Payload plates are bolted to a robot along two lines, and this part provides one of them; 600 are needed a year. The plates use M5 slot nuts of slot size 6, about 10 mm long, and must slide fore and aft and come off without dismantling the robot. In the worst case one nut pulls with the whole payload, 200 N. The part lies on a flat 2 mm deck and clamps it to the frame, whose M4 nuts sit under the line at 69 and 200 mm either side of the middle. The deck is flat for 245 mm each way, and an end cap about 31 mm long follows at each end. The plates' seat may be up to 39 mm above the deck. Hands and straps run along it.

A slot of constant section along the whole length is an extrusion's job. I choose 6063-T6, sawn to 428 mm, which leaves room for the caps.

The section is 40 × 15 mm, with a 6.2 mm slot over a chamber 11 mm wide and 9 mm high. The lips are 2 mm thick. A 10 mm nut that pulls with 200 N loads each lip with 100 N at 2.4 mm at most, which makes 36 MPa. Hollows on both sides save metal.

The fixing screws must not block the nuts. So the chamber's floor is 4 mm thick and takes countersunk M4 heads flush, and nuts slide over them. The inner screws go in through 9.2 mm holes in the lips. At each end the lips are milled away, 11 mm wide, up to the last screw. This lets in both that screw and the slot nuts, so the rail stays on the robot. But a nut holds its load only under whole lips: at the milled ends it can lift out, and under a 9.2 mm hole most of the lip is missing. So each nut must be tightened with its middle at least 10 mm from the inner screws and at most 189 mm from the rail's middle, and the instructions for the plates must say so. Upper ends, notches and holes get a 0.3 mm chamfer for the hands.

CAD program (FreeCAD, mm):

```python
"""Rail."""

import FreeCAD as App
import Part
from FreeCAD import Vector

RAIL_L = 428
RAIL_W = 40
RAIL_H = 15
RAIL_WALL, RAIL_FLOOR = 2, 4
RAIL_SLOT, RAIL_CHAMBER = 6.2, 11  # T-slot for M5 slot nuts of slot size 6
RAIL_SCREWS, RAIL_ACCESS = (-200, -69, 69, 200), 9.2  # countersunk, so that slot nuts slide over them
RAIL_ENTRY_DEPTH = RAIL_WALL + 1  # the nuts go in over the end screws, where the lips are milled away
CLEAR = {3: 3.4, 4: 4.5, 5: 5.5}
COUNTERSINK = {3: 6.72, 4: 8.96}
EDGE_BREAK = 0.3  # on the upper cut edges of the rail, which is too long to tumble
SIDES = (-1, 1)


def across(half):
    """An outline from its half at +y."""
    return [*half, *[(-y, z) for y, z in reversed(half) if y]]


def cross_face(x, outline):
    """A face across the rail at x, from its y, z points."""
    points = [Vector(x, y, z) for y, z in outline]
    return Part.Face(Part.makePolygon(points + points[:1]))


def drill(z, places, d, depth, lead_in=0.0):
    """Flat-ended holes down from z, with a chamfer at the mouth."""
    tools = []
    for x, y in places:
        tools.append(Part.makeCylinder(d / 2, depth, Vector(x, y, z - depth)))
        if lead_in:
            tools.append(Part.makeCone(d / 2, d / 2 + lead_in, lead_in, Vector(x, y, z - lead_in)))
    return tools


def countersunk(z, places, d, depth):
    """Holes for screws to ISO 10642."""
    return drill(z, places, CLEAR[d], depth, (COUNTERSINK[d] - CLEAR[d]) / 2)


def rail_profile():
    void = RAIL_W / 2 - RAIL_CHAMBER / 2 - 2 * RAIL_WALL
    body = Part.makeBox(RAIL_L, RAIL_W, RAIL_H, Vector(-RAIL_L / 2, -RAIL_W / 2, 0))
    hollows = []
    for side in SIDES:
        y = side * (RAIL_W / 2 - RAIL_WALL - void / 2)
        hollows.append(Part.makeBox(RAIL_L, void, RAIL_H - 2 * RAIL_WALL, Vector(-RAIL_L / 2, y - void / 2, RAIL_WALL)))
    t_slot = across([(RAIL_CHAMBER / 2, RAIL_FLOOR), (RAIL_CHAMBER / 2, RAIL_H - RAIL_WALL), (RAIL_SLOT / 2, RAIL_H - RAIL_WALL), (RAIL_SLOT / 2, RAIL_H)])
    hollows.append(cross_face(-RAIL_L / 2, t_slot).extrude(Vector(RAIL_L, 0, 0)))
    body = body.cut(hollows).removeSplitter()
    return body.makeFillet(0.6, [e for e in body.Edges if e.Length > RAIL_L - 1])


def nut_entry():
    """Way in for the slot nuts at the +x end, and its broken edge."""
    x = RAIL_SCREWS[-1]
    half = [(RAIL_CHAMBER / 2, RAIL_H - RAIL_ENTRY_DEPTH), (RAIL_CHAMBER / 2, RAIL_H - EDGE_BREAK), (RAIL_CHAMBER / 2 + EDGE_BREAK, RAIL_H)]
    straight = cross_face(x, across(half)).extrude(Vector(RAIL_L - 2 * x, 0, 0))
    half_face = cross_face(x, [(0, RAIL_H - RAIL_ENTRY_DEPTH), *half, (0, RAIL_H)])
    rounded = half_face.revolve(Vector(x, 0, 0), Vector(0, 0, 1), 180)
    return straight.fuse(rounded).removeSplitter()


rail = rail_profile()
places = [(x, 0) for x in RAIL_SCREWS]
rail = rail.cut(drill(RAIL_H, places[1:-1], RAIL_ACCESS, RAIL_ENTRY_DEPTH, EDGE_BREAK))

entry = nut_entry()
rail = rail.cut([entry, entry.mirror(Vector(0, 0, 0), Vector(1, 0, 0))]).removeSplitter()

# the sawn ends' upper edges
for side in SIDES:
    x, y = side * RAIL_L / 2, -RAIL_W / 2
    diamond = Part.makePolygon([
        Vector(x + EDGE_BREAK, y, RAIL_H),
        Vector(x, y, RAIL_H + EDGE_BREAK),
        Vector(x - EDGE_BREAK, y, RAIL_H),
        Vector(x, y, RAIL_H - EDGE_BREAK),
        Vector(x + EDGE_BREAK, y, RAIL_H),
    ])
    rail = rail.cut(Part.Face(diamond).extrude(Vector(0, RAIL_W, 0)))

rail = rail.cut(countersunk(RAIL_FLOOR, places, 4, RAIL_FLOOR))

result = rail.removeSplitter()
Part.show(result)
```
